One gloved hand, pushing with about 100 N, must pull a drone's folding arm shut with this part. The datum is the tube's axis at the joint's face: x outward, y toward the lever, z up. It turns on an upright 8 mm pin at (−18, 22) that stands out of the fixed hinge half, which fills z = ±37; the pin's chamfered ends lie at z = ±45. Two links, one above and one below, pull with 3.5 kN each on 10 mm pins at (−76, 23.8) when shut; their far ends are then held by the folding half at (62, 16). A spring plunger with M8 thread must drop into the hinge's top at (−13.1, 3.6). The shut lever rests on a stop at y = 52, x = −112 to −93, z = 22 to 29, and shows a 6 × 3 mm magnet to a switch below that stop. The tube's radius is 31.75 mm. It swings 208°. When the arm is folded, its leads, a 15 mm bundle at z = −19 to −4, pass through the lever's gap. We build 800 a year, for wet fields.

Links on both sides call for two arms joined by a back, which is a channel. I saw it from a 6061-T6 extrusion, mill the gap and the arms' outlines, ream both arms in line and anodise it.

The arms are 8 mm thick and start at z = ±37.3, 0.3 mm clear of the hinge. When shut, each link pulls its pin toward the pivot, so the arm is in compression. Less its 0.8 mm chamfer, the pin fills 6.9 mm of the pivot hole, which bears 3,500 / (8 × 6.9) = 63 MPa.

The 4 mm back has its inner face at y = 52. A nose on it meets the stop and gives the magnet its place. The hand tab, 50 mm high, ends at x = −150 and stands 20 mm off the tube, enough for gloved fingers. The hand pushes about 120 mm from the pivot. The links' pins turn at 58 mm, but near dead centre the links have far less leverage than that: shut, 2.5° past it, their line passes 1.5 mm from the pivot, and their 7 kN together holds the lever on its stop with 10 N m.

Only the upper arm reaches forward, to carry the plunger's M8 thread.

CAD program (build123d, mm):

```python
"""Lock lever."""

import math
from collections import namedtuple
from build123d import *

SIDES = (1, -1)
KNUCKLE_FILLET = 6.5
FIT_STOCK = 0.5
LEVER_FIT_Y = 49
LEVER_PIVOT, LINK_ANCHOR, CRANK, PAST_CENTRE = (-18, 22), (62, 16), 58, 2.5
LEVER_Z, LEVER_T, LEVER_BACK, LEVER_PIN_D, LEVER_EYE_R, CRANK_EYE_R = 37.3, 8, (52, 56), 8, 8.5, 10.5
LEVER_NOSE, LEVER_BRIDGE, LEVER_END, LEVER_TAB, LEVER_FILLET = (-96, 2), (-112, -126), -150, 25, 5  # the tab stands 20 off the tube
LATCH_PIN_SHANK = 10
CATCH_R = 19
CATCH_ANGLE = 285
LEVER_TOP = LEVER_Z + LEVER_T
PITCH = {3: 0.5, 4: 0.7, 5: 0.8, 6: 1, 8: 1.25, 10: 1, 12: 1.5}
DOWN = (0, 0, -1)
ON = (Align.CENTER, Align.CENTER, Align.MIN)
Drilling = namedtuple("Drilling", "at way d deep kind blind")


def plain(d, at, way, deep, blind=False):
    return Drilling(Vector(at), Vector(way).normalized(), d, deep, "plain", blind)


def tapped(d, at, way, deep, blind=True):
    return plain(d, at, way, deep, blind)._replace(kind="tapped")


def reamed(d, at, way, deep, blind=False):
    return plain(d, at, way, deep, blind)._replace(kind="reamed")


def drill(holes):
    """Cuts holes into the part being built. A blind thread has three pitches of core hole below it."""
    for hole in holes:
        with Locations(Plane(hole.at, z_dir=hole.way)):
            Cylinder(hole.d / 2, hole.deep, align=ON, mode=Mode.SUBTRACT)
            if hole.kind == "tapped" and hole.blind:
                Cylinder(core_drill(hole.d) / 2, hole.deep + 3 * PITCH[hole.d], align=ON, mode=Mode.SUBTRACT)


def core_drill(d):
    return round(d - PITCH[d] + 0.01, 1)


def polar(r, degrees):
    return r * math.cos(math.radians(degrees)), r * math.sin(math.radians(degrees))


def outline(points, radius=0):
    """A face through these points, given either way round."""
    points = [Vector(p) for p in points]
    turn = sum(a.cross(b).Z for a, b in zip(points, points[1:] + points[:1]))
    with BuildSketch() as sketch:
        Polygon(*(points if turn > 0 else points[::-1]), align=None)
        if radius:
            fillet(sketch.vertices(), radius)
    return sketch.face()


LEVER_ANGLE = math.degrees(math.atan2(LEVER_PIVOT[1] - LINK_ANCHOR[1], LEVER_PIVOT[0] - LINK_ANCHOR[0])) + PAST_CENTRE
LINK_PIN = Vector(LEVER_PIVOT) + Vector(polar(CRANK, LEVER_ANGLE))
CATCH_AT = Vector(LEVER_PIVOT) + Vector(polar(CATCH_R, CATCH_ANGLE))
CRANK_HOLES = [reamed(LATCH_PIN_SHANK, (LINK_PIN.X, LINK_PIN.Y, side * LEVER_TOP), (0, 0, -side), LEVER_T) for side in SIDES]
LEVER_PIVOT_HOLE = reamed(LEVER_PIN_D + 0.1, (*LEVER_PIVOT, LEVER_TOP), DOWN, 2 * LEVER_TOP)
CATCH_TAP = tapped(8, (CATCH_AT.X, CATCH_AT.Y, LEVER_TOP), DOWN, LEVER_T, False)
LEVER_HOLES = [*CRANK_HOLES, LEVER_PIVOT_HOLE, CATCH_TAP]
LEVER_FRONT, LEVER_ARM_DEEP = CATCH_AT.Y - LEVER_EYE_R - 1, LEVER_T + 2


def lever_section():
    front, (inside, back) = LEVER_FRONT, LEVER_BACK
    with BuildSketch() as section:
        add(outline([(front, -LEVER_TOP), (back, -LEVER_TOP), (back, LEVER_TOP), (front, LEVER_TOP), (front, LEVER_Z), (inside, LEVER_Z), (inside, -LEVER_Z), (front, -LEVER_Z)]))
        backs = section.vertices().group_by(Axis.X)
        fillet(backs[-1], 3)
        fillet(backs[-2], 1.5)
        with Locations(*[(front, side * (LEVER_Z + LEVER_T / 2 - FIT_STOCK)) for side in SIDES]):
            RectangleRounded(LEVER_FIT_Y - front, LEVER_T, 0.5, align=(Align.MIN, Align.CENTER))
    return section.sketch


def lever_plan(side):
    """An arm from above; the upper one, side 1, reaches out to carry the catch."""
    (x, y), pin, back, (near, far) = LEVER_PIVOT, LINK_PIN, LEVER_BACK[1] + 2, LEVER_BRIDGE
    knee = (pin.X - 4, pin.Y + CRANK_EYE_R + 1)
    toe = (CATCH_AT.X + LEVER_EYE_R, CATCH_AT.Y - 1.3 * LEVER_EYE_R) if side > 0 else (x + LEVER_EYE_R, y - LEVER_EYE_R)
    heel = pin + Vector(polar(CRANK_EYE_R / math.cos(math.radians(20)), 250))
    with BuildSketch() as plan:
        add(outline([toe, (toe[0], y + LEVER_EYE_R), knee, (near + LEVER_FILLET + 3, back), (far, back), (far, LEVER_BACK[0] - 3), (heel.X, heel.Y)]))
        fillet(plan.vertices().group_by(Axis.X)[-1], LEVER_EYE_R - 0.5)
        fillet(plan.vertices().sort_by_distance(knee)[0], KNUCKLE_FILLET)
        fillet(plan.vertices().sort_by_distance(heel)[0], CRANK_EYE_R)
    return plan.sketch


def lever_back():
    """From behind: both arms, the bridge with the nose that meets stop and switch, and the tab. The leads pass under the nose when the arm is folded."""
    (near, far), (nose, under), edge = LEVER_BRIDGE, LEVER_NOSE, LEVER_TOP + 1
    with BuildSketch() as back:
        add(outline([(0, edge), (0, LEVER_Z), (nose, LEVER_Z), (nose, under), (near, under), (near, -LEVER_Z), (0, -LEVER_Z), (0, -edge), (far, -edge), (far, -LEVER_TAB), (LEVER_END, -LEVER_TAB),
                     (LEVER_END, LEVER_TAB), (far, LEVER_TAB), (far, edge)]))
        fillet(back.vertices().filter_by(lambda v: v.X < 0 and abs(v.Y) < LEVER_TOP), LEVER_FILLET)
    return back.sketch


def lever_blank():
    with BuildSketch() as blank:
        with Locations((LEVER_END, LEVER_FRONT)):
            Rectangle(-LEVER_END, LEVER_BACK[1] - LEVER_FRONT, align=Align.MIN)
    return blank.sketch


with BuildPart() as lever:
    extrude(Plane.YZ.offset(LEVER_END) * lever_section(), amount=-LEVER_END)
    Box(-2 * LEVER_END, 2 * LEVER_FIT_Y, 2 * LEVER_Z, mode=Mode.SUBTRACT)
    extrude(Plane.XZ * lever_back(), amount=LEVER_BACK[1] + 1, both=True, mode=Mode.INTERSECT)
    for side in SIDES:
        with BuildSketch(Plane.XY.offset(side * LEVER_TOP)) as waste:
            add(lever_blank())
            add(lever_plan(side), mode=Mode.SUBTRACT)
        extrude(waste.sketch, amount=LEVER_ARM_DEEP, dir=(0, 0, -side), mode=Mode.SUBTRACT)
    drill(LEVER_HOLES)

result = lever.part
```
